- Job: lower half of the gearbox that turns a robot vacuum's side brush. It bears the output shaft and the gear pins.
- Datum: brush axis; x toward the motor; z 0 on the chassis posts it stands on; mm.
- Posts at (13,±15.6) and (54.6,0), for 2.9 screws that come through from above.
- Output gear: tip radius 10.3, z 2.4 to 4.9. Its shaft is 6 across at the gear, tapers 0.6° per side, and goes down to a brush hub at z −9.8. A felt washer 1 thick sits on that hub.
- Two cluster gears, tip radius 10.3: at x 13, z 2.3 to 7.9; at x 26, z 5.3 to 10.9; 0.15 end play.
- Their 2 x 12 pins start at z −1.0 and 0.7.
- The motor is at x 39, in a flat cover at z 12.
- Chassis floor at z −6, with a 13.4 hole for the shaft.
- Output torque 0.025 N m, 0.1 N m jammed. Dust and hair below.
- 200,000 a year.

Jammed, the output mesh pushes with 0.1 N m / 10 mm = 10 N, and the pins must stay parallel under it. That asks for a stiff case, so I mould it in PA6-GF30.

It is a tub with a 2 mm floor and walls of 1.6 to 2 mm, following the row of gears with about 0.5 mm of room at the tips. The shaft runs straight in the case: a tube 10.2 across reaches down to z −8.8 and gives some 11 mm of bearing. Its bore has the same taper as the shaft, so the 0.25 mm clearance holds over the whole length. The felt closes its lower end.

The pins press into 1.98 mm holes in raised seats, which also set each gear's height. The first pin starts below the floor, so a small boss under it keeps 1 mm of material beneath the hole. Three ears pass the long screws, which clamp cover, case and chassis together.

CAD program (CadQuery, mm):

```python
"""Brush gear case. Here z counts from the ground: the brief's z 0 is SIDE_Z, 23.5 up."""

import math
import cadquery as cq

THIN = 2
DRAFT, SLIGHT = 1, 0.6  # degrees on walls, seats and screw holes, and on the shaft's bore
CORNER_S = 0.8  # radius of the inside corners between walls under 2 thick
CLEAR = 3.2
PRESS = 0.02
PIN_TIGHT = 2 - PRESS
LEAD_IN = 0.3
PIN_FLOOR = 1
BRUSH_HUB_TOP = 13.7
PINION = 12
FINE = 0.5
FINE_TEETH = 40
END_PLAY = 0.15
FINE_STEP = FINE * (PINION + FINE_TEETH) / 2
SIDE_R = 12.7
SIDE_Z = 23.5
SIDE_ROOM = 10
SIDE_FLOOR = SIDE_Z + THIN
SIDE_TOP = SIDE_FLOOR + SIDE_ROOM + THIN
SIDE_SCREWS = (FINE_STEP, 15.6), (FINE_STEP, -15.6), (3 * FINE_STEP + 15.6, 0)
SIDE_CLUSTERS = [(FINE_STEP * (k + 1), SIDE_FLOOR + 0.3 + 3 * k) for k in range(2)]
SIDE_PINS = [(k * FINE_STEP, SIDE_Z + z) for k, z in enumerate((1, -1, 0.7))]
BRUSH_SHAFT_D, FELT_T = 6, 1


def lean(height, angle=DRAFT):
    return abs(height) * math.tan(math.radians(angle))


def drafted(length, r, z0, z1, angle=DRAFT):
    """The slot outline at z0 drawn to z1, narrowing by the angle."""
    plane = cq.Plane(origin=(length / 2, 0, z0), xDir=(1, 0, 0), normal=(0, 0, z1 - z0))
    return cq.Workplane(plane).slot2D(length + 2 * r, 2 * r).extrude(abs(z1 - z0), taper=angle)


def post(x, y, z0, z1, d, angle=DRAFT):
    """Round, d across at z0, narrowing toward z1."""
    height = abs(z1 - z0)
    return cq.Workplane(
        obj=cq.Solid.makeCone(
            d / 2, d / 2 - lean(height, angle), height, cq.Vector(x, y, z0), cq.Vector(0, 0, z1 - z0)
        )
    )


def bore(x, y, mouth, end, d, angle=0, lead_in=LEAD_IN):
    """A hole with a lead-in chamfer at its mouth."""
    way = math.copysign(lead_in, end - mouth)
    return (
        cq.Workplane("XZ", origin=(x, y, 0))
        .polyline([
            (0, mouth),
            (d / 2 + lead_in, mouth),
            (d / 2, mouth + way),
            (d / 2 - lean(end - mouth, angle), end),
            (0, end),
        ])
        .close()
        .revolve(360, (0, 0), (0, 1))
    )


length, rim = 3 * FINE_STEP, SIDE_TOP - THIN

case = drafted(length, SIDE_R + 0.15, SIDE_Z, rim)
for x, y in SIDE_SCREWS:
    case = case.union(post(x, y, SIDE_Z, rim, 2 * 3.8))

room = drafted(length, SIDE_R - 1.65, rim, SIDE_FLOOR).faces("<Z").edges().fillet(CORNER_S)
case = case.cut(room)

for x, z in SIDE_CLUSTERS:
    case = case.union(post(x, 0, SIDE_FLOOR, z - END_PLAY, 4.4))
case = (
    case
    .union(post(0, 0, SIDE_Z, BRUSH_HUB_TOP + FELT_T, BRUSH_SHAFT_D + 4.2))
    .union(post(0, 0, SIDE_FLOOR, SIDE_FLOOR + 0.3, 9))
    .union(post(SIDE_PINS[1][0], 0, SIDE_Z, SIDE_PINS[1][1] - PIN_FLOOR, 5))
)

for (x, z), (_, end) in zip(SIDE_CLUSTERS, SIDE_PINS[1:]):
    case = case.cut(bore(x, 0, z - END_PLAY, end, PIN_TIGHT))
for x, y in SIDE_SCREWS:
    case = case.cut(post(x, y, rim, SIDE_Z, CLEAR + 0.4))
case = case.cut(bore(0, 0, SIDE_FLOOR + 0.3, BRUSH_HUB_TOP, BRUSH_SHAFT_D + 0.25, SLIGHT))

result = case
```
